Hard stops keep the powered hips and knees of an exoskeleton from bending a wearer's leg too far. Each joint has two, so 480 a year.

- The stop stands on a flat plate 4 mm thick, at a 6.6 mm hole, 56 mm from the joint's axis. An M6 × 12 screw comes from the plate's other side.
- The moving arm is 8 mm thick and passes 1 mm off the plate. Its edge hits the stop, at the hips 45 mm along the arm from the axis.
- A bought polyurethane sleeve, 9.7 mm bore, 14 mm outside and 8 mm long, has to stay on the stop and take the blow.
- Worst load: the joint's full 80 N m.
- Covers leave 15 mm of height above the plate.

80 N m at 45 mm is 1.8 kN, sideways. A plain steel post takes that easily, so the aim is the simplest turned piece: stainless bar, 10 mm across and 9 mm high, which needs no coating.

Nine millimetres is the 1 mm gap plus the arm's 8 mm, so the post backs the arm's whole edge. The 10 mm diameter is 0.3 mm more than the sleeve's bore; the sleeve is stretched on and grips. A 0.5 mm chamfer at the free end starts it.

The M6 thread goes right through, which is easier to tap than a blind one. The screw enters 8 mm, more than its own diameter. If the joint slips, the screw's 20 mm² carries the 1.8 kN in shear at about 90 MPa.

CAD program (build123d, mm):

```python
"""End stop."""

from build123d import *

STOP_D = 10
STOP_H = 9


def discs(points, d):
    return [Face(Wire.make_circle(d / 2, Plane((*point, 0)))) for point in points]


def disc(d, centre=(0, 0)):
    return discs([centre], d)[0]


def pad(sketch, start, end, plane=Plane.XY, mode=Mode.ADD):
    faces = sketch if isinstance(sketch, list) else [sketch]
    return extrude([plane.offset(start) * face for face in faces], amount=end - start, dir=plane.z_dir, mode=mode)


def cut(sketch, start, end, plane=Plane.XY):
    pad(sketch, start, end, plane, Mode.SUBTRACT)


with BuildPart() as stop:
    pad(disc(STOP_D), 0, STOP_H)
    chamfer(stop.edges().filter_by(GeomType.CIRCLE).sort_by(Axis.Z)[-1], 0.5)
    cut(disc(6), 0, STOP_H)

result = stop.part
```
